Three of these tie the base of a two-table gantry together and carry its table slides. Positions are from the machine's middle.

- The side walls' inner faces must end up 596 mm apart and parallel.
- Each wall has a shelf, 8 mm thick and tapped M6 at 285 mm from the middle. The deck's underside lies 40 mm above the shelves.
- Two table slides sit on the deck at 126 mm left and right. Each is held by M4 screws 15.5 mm either side of its own middle, reaching 8.5 mm below the deck.
- At the front and rear members, a 4 mm dowel for each slide stands 27 mm to the left of the slide's middle and 5 mm behind the member's. It reaches 8 mm below the deck.
- Load: 110 N down under each slide. Sag no more than 0.15 mm.
- Motors hang behind the rear member, their near faces 16 mm from its middle. Their plug sockets stand out to 10.3 mm from it, starting 42 mm below the deck's underside, and pass the member as the slides are lowered in.
- 900 a year, preferably all alike.

Sag decides the section. A 20 x 40 mm bar on edge has I = 20 x 40³ / 12 = 107,000 mm⁴. With 110 N at 126 mm either side of the middle and supports 570 mm apart, it sags 0.09 mm. Laid flat, the same bar would sag four times as much. At 20 mm wide it also stays clear of the motors, though only just: their sockets pass it with 0.3 mm to spare on the way down, then lie 2 mm below it. A wider bar would stop them.

Stock flat bar in 6063-T6 gives that section with no tooling. The ends are milled to 596 mm, because the side walls butt on them: this length sets the base's width and keeps the walls parallel.

Everything else is cut from above. The M6 screws pass down through the full height, with heads sunk 6.5 mm so that the deck lies flat. Four M4 threads are 10 mm deep, and two reamed holes take the dowels. All three bars get the dowel holes, so there is one piece to make and none to mix up; in the middle bar they stay empty.

The part in CadQuery (millimetres):

```python
"""Cross member."""

import math
import cadquery as cq

PITCH = {3: 0.5, 4: 0.7, 5: 0.8, 6: 1, 8: 1.25}
TAP_DRILL = {3: 2.5, 4: 3.3, 5: 4.2, 6: 5, 8: 6.8}
CLEARANCE = {3: 3.4, 4: 4.5, 5: 5.5, 6: 6.6, 8: 9}
COUNTERBORE = {3: 6, 4: 8, 5: 9.5, 6: 11}
DRILL_POINT = 140
DOWEL = 4
LONG_DOWEL_L = 20
REAM_STOCK = 0.2
BASE_W = 656
SIDE_W = 30
DECK_T = 8
CROSS_W = 20
CROSS_H = 40
CROSS_L = BASE_W - 2 * SIDE_W  # the side members butt on its milled ends
LEDGE_SCREW_IN = 43
LEDGE_SCREW_X = BASE_W / 2 - LEDGE_SCREW_IN
SEAT_Z = 5
PLATE_SCREWS = (40, 31)
Y_GAUGE = 54
TABLES_X = (-126, 126)
Y_DOWEL_AT = (5, Y_GAUGE / 2)  # behind the member's middle, and to the left of each slide's middle


def pair(distance, about=0):
    return (about - distance / 2, about + distance / 2)


def blind_hole(size, depth, core, deep):
    """A blind hole that is tapped or reamed, with its drill's core and point below."""
    tip = core / 2 / math.tan(math.radians(DRILL_POINT / 2))
    return (
        cq.Workplane("XZ")
        .polyline([
            (0, 0),
            (size / 2, 0),
            (size / 2, -depth),
            (core / 2, -depth),
            (core / 2, -deep),
            (0, -deep - tip),
        ])
        .close()
        .revolve(360, (0, 0), (0, 1))
    )


CROSS_BOLTS = [(x, 0) for x in pair(2 * LEDGE_SCREW_X)]
CROSS_DOWELS = [(x - Y_DOWEL_AT[1], Y_DOWEL_AT[0], CROSS_H) for x in TABLES_X]
CROSS_TAPS = [(x, 0, CROSS_H) for table in TABLES_X for x in pair(PLATE_SCREWS[1], table)]

dowel_depth = LONG_DOWEL_L - DECK_T - SEAT_Z + 1
dowel_hole = blind_hole(DOWEL, dowel_depth, DOWEL - REAM_STOCK, dowel_depth + 1)
tapped_hole = blind_hole(4, 10, TAP_DRILL[4], 10 + 3 * PITCH[4])

member = (
    cq.Workplane("XY")
    .box(CROSS_L, CROSS_W, CROSS_H, centered=(True, True, False))
    .faces(">Z")
    .workplane(origin=(0, 0, CROSS_H))
    .pushPoints(CROSS_BOLTS)
    .cboreHole(CLEARANCE[6], COUNTERBORE[6], 6.5)
)
for at in CROSS_DOWELS:
    member = member.cut(dowel_hole.translate(at))
for at in CROSS_TAPS:
    member = member.cut(tapped_hole.translate(at))

result = member
```
